We need the moving half of the end stop for a welding robot's forearm roll. It rides on a steel shaft inside a housing of 57 mm radius. The shaft's rim has a radius of 49.75 and is 13 mm wide. A slot 20.3 mm wide crosses it, open at both ends, with its flat floor 43 mm from the axis and an M5 thread in the middle, 8.5 deep. A fixed radial pin of 10 mm diameter reaches in to radius 50.5, exactly opposite the slot at mid travel. Contact must come 1° to 3° beyond ±150°. The pin pushes back with up to 7.5 kN, from either side. The M5 screw must not take the sideways blow. Yearly need: 1,000.

A flat arc with a tongue answers this, laser-cut from 9.53 mm tempered 42CrMo4 plate, so it needs no heat treatment.

The tongue, 20 mm wide, fills the slot and takes the sideways blow on its flank: 7,500 N over about 50 mm² is 150 MPa. The arc's ends are flat and parallel to the tongue, 19 mm from its middle. The corner of the pin's tip is 50.7 mm from the axis and meets them at arcsin(19 / 50.7) = 22.0°. The pin adds 5.7°, so contact comes at 180 − 22.0 − 5.7 = 152.3°, and up to 0.2° later with the tongue's play in the slot. The arc's radii of 50 and 55 leave 2 mm to the housing.

A 10 mm notch in the back sinks the M5 head flush, and the screw only holds the dog down. Small round reliefs beside the tongue keep its inner corners off the slot's edges.

The necks between notch and reliefs are weak, about 4.4 mm wide. The tongue has even less steel at the screw hole, which leaves 2 mm on each side.

That is why the ends are parallel to the tongue: the pin first pushes straight sideways. With radial ends, 7.5 kN × sin 21.5° = 2.75 kN of the push would point outward, 18.7 mm from the screw. That would bend the tongue with about 51 N m, but the 4 × 7 mm of steel beside the hole yields right through at about 37 N m (at 750 MPa). With parallel ends the push passes within 1 mm of the tongue's mid height, which leaves at most 8 N m.

The same push passes 4.8 mm below the middle of the arc over the reliefs, and bends the arc toward the shaft with about 36 N m. The 4.3 mm of steel there yields at about 33 N m, which makes it the dog's weakest place: the arc's end may settle by 0.25 mm onto the shaft's rim, which then backs it.

Even then a full blow may bring the necks and the tongue to yield as the pin bends, so this needs a test, and I would renew the dog together with a bent pin.

The model, in OpenSCAD:

```openscad
// Roll dog. An arc on the shaft's rim. Its tongue takes the blow; the screw, sunk in a notch, only keeps it there.

$fn = 96;

// radii of the dog's tongue, underside and back; from its middle to each end
ROLL_DOG_R = [43, 50, 55];
ROLL_DOG_HALF = 19;
ROLL_DOG_T = 9.53;
ROLL_TONGUE = 20;

NOTCH = 10;
RELIEF_D = 1.5;
SCREW_D = 5.5;

floor_r = ROLL_DOG_R[0];
under = ROLL_DOG_R[1];
back = ROLL_DOG_R[2];
eps = 0.01;

module arc() {
    intersection() {
        // ends parallel to the tongue, so that the pin doesn't lift them
        translate([0, -ROLL_DOG_HALF]) square([back + 1, 2 * ROLL_DOG_HALF]);
        difference() {
            circle(back, $fn = 360);
            circle(under, $fn = 360);
        }
    }
}

module outline() {
    difference() {
        union() {
            arc();
            translate([floor_r, -ROLL_TONGUE / 2]) square([under + 1 - floor_r, ROLL_TONGUE]);
        }
        // notch for the screw's head
        translate([under, -NOTCH / 2]) square([back + 1 - under, NOTCH]);
        // reliefs in the tongue's corners
        for (side = [1, -1])
            translate([under - 1, side * ROLL_TONGUE / 2]) circle(d = RELIEF_D);
    }
}

module dog() {
    difference() {
        linear_extrude(ROLL_DOG_T) outline();
        // screw hole
        translate([floor_r - eps, 0, ROLL_DOG_T / 2])
            rotate([0, 90, 0])
                cylinder(d = SCREW_D, h = under - floor_r + 2 * eps);
    }
}

dog();
```
